- Holds a small optical sensor that checks whether a part is in a chuck.
- Datum: centre line of a vertical 8 mm T-slot in the front face of a 40 mm post. The slot takes M6 nuts.
- Sensor: 20 g and 12 mm thick, fixed by two M3 screws from the front, one 18 mm above the other, on a line 22 mm to the right of the datum. About 3 mm of each screw is left for the thread.
- Its lead enters the post's slot just below the fixing and runs down inside, so the slot must stay open there.
- The sensor's lens swivels; height is set once at installation.
- Dry dust, no load beyond a tug on the lead. 12 a year.

The sensor hangs beside the slot and its lead needs the slot open, which leads to an L. The short arm crosses to the post and the long arm hangs to the right of the slot.

- It is laser-cut from 3 mm 5052 sheet, 44 × 89 mm over all, with arms 20 and 24 mm wide.
- The M3 holes are tapped in the sheet itself. Three millimetres gives six turns, enough for 20 g, and saves two nuts behind the plate.
- One 6.6 mm hole in the short arm takes the M6 screw. The T-nut slides, so height needs no slot in the plate.
- A single screw could let the plate turn under a hard knock. I accept that, as the lens can be re-aimed.

Corners are rounded to 2 mm; the plate is tumbled.

The part in build123d (millimetres):

```python
"""Eye plate, seen from the front with y up: x = 0 is the line of the sensor's screws, the slot's centre line is at x = -22, and the back lies on the post at z = 0."""

from typing import NamedTuple
from build123d import *

PITCH = {2: 0.4, 3: 0.5, 4: 0.7, 5: 0.8, 6: 1, 8: 1.25, 12: 1.75}  # ISO 261, coarse
CLEARANCE = {2: 2.4, 3: 3.4, 4: 4.5, 5: 5.5, 6: 6.6, 8: 9}  # ISO 273, medium
MID_POST_X = -310
SHEET_T = 3
EYE_X, EYE_Z, EYE_PLATE_SCREW_Z, EYE_SCREWS = -288, 403, 470, (22, 40)
FACES = {"+X": (1, 0, 0), "-X": (-1, 0, 0), "+Y": (0, 1, 0), "-Y": (0, -1, 0), "+Z": (0, 0, 1), "-Z": (0, 0, -1)}


class Holes(NamedTuple):
    """Like holes that enter one side of a piece; at lists their mouths."""
    name: str
    face: str
    at: list
    d: float
    depth: float
    kind: str = "drill"  # or tap, ream, flat
    blind: bool = False
    bore: tuple = (0, 0)  # counterbore: diameter, depth
    sink: float = 0  # countersink diameter
    pitch: float = 0


def tapped(name, face, at, m, depth, blind=False, pitch=0, bore=(0, 0)):
    return Holes(name, face, at, m, depth, "tap", blind, bore, pitch=pitch or PITCH[m])


EYE_PLATE_HOLES = [tapped("part sensor", "+Z", [(0, y, SHEET_T) for y in EYE_SCREWS], 3, SHEET_T)]


def drill(sets):
    for h in sets:
        with Locations(*[Plane(p, z_dir=FACES[h.face]) for p in h.at]):
            if h.bore[0]:
                CounterBoreHole(h.d / 2, h.bore[0] / 2, h.bore[1], h.depth)
            elif h.sink:
                CounterSinkHole(h.d / 2, h.sink / 2, h.depth, 90)
            else:
                Hole(h.d / 2, h.depth)
            if h.kind == "tap" and h.blind:  # the core hole runs three pitches on
                Hole((h.d - h.pitch) / 2, h.depth + 3 * h.pitch)


def span(size):
    """A size is a pair of limits, or a width about zero."""
    return size if isinstance(size, tuple) else (-size / 2, size / 2)


def field(x, y, r=0, mode=Mode.ADD):
    x, y = span(x), span(y)
    with Locations((sum(x) / 2, sum(y) / 2)):
        if r:
            RectangleRounded(x[1] - x[0], y[1] - y[0], r, mode=mode)
        else:
            Rectangle(x[1] - x[0], y[1] - y[0], mode=mode)


def pierce(points, d, length=0, angle=0):
    with Locations(*points):
        if length:
            SlotOverall(length, d, angle, mode=Mode.SUBTRACT)
        else:
            Circle(d / 2, mode=Mode.SUBTRACT)


def eye_plate_outline():
    x, y = MID_POST_X - EYE_X, EYE_PLATE_SCREW_Z - EYE_Z
    with BuildSketch() as outline:
        field(20, (-10, y + 12))
        field((x - 12, 10), (y - 12, y + 12))
        fillet(outline.vertices(), 2)
        pierce([(x, y)], CLEARANCE[6])
    return outline.sketch


outline = eye_plate_outline()
thickness = SHEET_T
holes = EYE_PLATE_HOLES

with BuildPart() as plate:
    extrude(outline, thickness)
    drill(holes)

result = plate.part
```
